We need a shelf for the battery at the back of a small vehicle, above two swivelling casters. Datum: base plate's top at the vehicle's centre, x to the rear.

**Below:** the casters sweep out to y ±208, and their tilting beam rises to 89.5 mm. Three sensors hang at (311, 56), (311, 115) and (311, −115). Each has two M3 threads 7 mm either side of its middle, across the vehicle; the outer two are turned 18°, so that they look to the rear and outward.

**Above:** an 11 kg battery, 380 mm wide, stands from x 186 to 312 and slides out to the rear, so nothing may stand proud. Its underside may lie at most 100 mm up. A battery frame needs M4 threads at x 226 and 238, y ±204. An emergency-stop bracket needs M4 at (323, ±36), and takes 300 N inward, 87 mm above the shelf.

**Feet:** M5 threads in the base plate at x 217 and 250, y ±239. Indoor, damp. 300 a year.

The beam below and the height limit above leave about 10 mm for the shelf, so it has to be a thin sheet spanning the full width. In 4 mm S235 the battery's 108 N over 440 mm gives about 20 MPa. The sheet is laser cut, bent to a hat and painted, with no welding. Its underside lies at 92 mm, 2.5 mm over the beam, and its top at 96 mm.

The legs stand 220 mm from the centre line, outside the casters' sweep, with feet turned outward onto the M5 threads. They are only 57 mm wide.

At the rear, a tongue reaches out to x 344 under the stop bracket. The 300 N push bends it with 26 N m, about 70 MPa.

Four millimetres also gives the M4 screws a full diameter of thread, so no nuts are needed. The sensors' screws come from above and are countersunk, because the battery slides over them.

The model, in CadQuery:

```python
"""Rear frame. x points to the rear and z = 0 is the base plate's top, but BASE_Z, FRAME_Z and REAR_FRAME_Z are heights over the floor, 28 lower; the battery slides over it, so nothing stands proud there."""

from math import cos, radians, sin
import cadquery as cq

SIDES = (1, -1)  # left and right, or front and rear
CLEAR = {3: 3.4, 4: 4.5, 5: 5.5, 6: 6.6, 8: 9}  # ISO 273, medium
SMALL_COUNTERSINK = 6.8
SHEET = 4
BEND_R = 4
BASE_Z = 20
BASE_T = 8
DECK = BASE_Z + BASE_T
FRAME_Y, REAR_FRAME_Z, FRAME_FOOT_Y, FRAME_LEG_X, FRAME_END = 220, 120, 246, (205, 262), 322
REAR_SHELF = REAR_FRAME_Z + SHEET
FRAME_SCREWS = [(x, s * 239) for x in (217, 250) for s in SIDES]
STOP_BRACKET_W = 96
REAR_STOP_SCREWS = [(323, 36), (323, -36)]
REAR_TONGUE = 344
PORTAL_SCREWS = [(x, s * 204) for x in (226, 238) for s in SIDES]
EYE_AT, EYE_SCREW = [(-311, -56, 0), (-311, -115, 18), (-311, 115, -18)], 7  #: x, y, turn, with x ahead and y to the left; they are turned round where they are drilled


def polar(radius, angle):
    return radius * cos(radians(angle)), radius * sin(radians(angle))


EYE_SCREWS = [(x + polar(EYE_SCREW, turn + a)[0], y + polar(EYE_SCREW, turn + a)[1]) for x, y, turn in EYE_AT for a in (90, -90)]


def mirrored(*corners):
    """The corners of a half, followed by their mirror images across x = 0."""
    return [*corners, *[(-x, y) for x, y in reversed(corners)]]


def bend(body, corners, radius):
    """Round the edges along x that run through the (y, z) corners, on both sides."""
    return body.edges("|X").filter(
        lambda e: any(abs(abs(e.Center().y) - y) < 0.1 and abs(e.Center().z - z) < 0.1 for y, z in corners)
    ).fillet(radius)


under, top = REAR_FRAME_Z - DECK, REAR_SHELF - DECK
outside = FRAME_Y + SHEET
inner_face = mirrored((FRAME_FOOT_Y, 0), (FRAME_Y, 0), (FRAME_Y, under))
outer_face = mirrored((FRAME_FOOT_Y, SHEET), (outside, SHEET), (outside, top))

# the bent sheet
frame = (
    cq.Workplane("YZ")
    .workplane(offset=FRAME_LEG_X[0])
    .polyline(inner_face + outer_face[::-1])
    .close()
    .extrude(FRAME_LEG_X[1] - FRAME_LEG_X[0])
)
frame = bend(frame, [(FRAME_Y, 0), (outside, top)], BEND_R + SHEET)
frame = bend(frame, [(outside, SHEET), (FRAME_Y, under)], BEND_R)

# the table with its tongue
edge = FRAME_Y - BEND_R - 4
half = [
    (FRAME_LEG_X[0] - 4, edge),
    (300, edge),
    (FRAME_END, 172),
    (FRAME_END, STOP_BRACKET_W / 2 + 24),
    (REAR_TONGUE, STOP_BRACKET_W / 2),
]
table = (
    cq.Workplane(origin=(0, 0, under))
    .polyline(half + [(x, -y) for x, y in reversed(half)])
    .close()
    .extrude(SHEET)
    .edges("|Z and (not <X)")
    .fillet(8)
    .edges("|Z and <X")
    .fillet(4)
)

result = (
    frame.union(table)
    .faces(">Z")
    .workplane(origin=(0, 0, 0))
    .pushPoints(FRAME_SCREWS)
    .hole(CLEAR[5])
    .pushPoints(REAR_STOP_SCREWS + PORTAL_SCREWS)
    .hole(4)
    .pushPoints([(-x, -y) for x, y in EYE_SCREWS])
    .cskHole(CLEAR[3], SMALL_COUNTERSINK, 90)
)
```
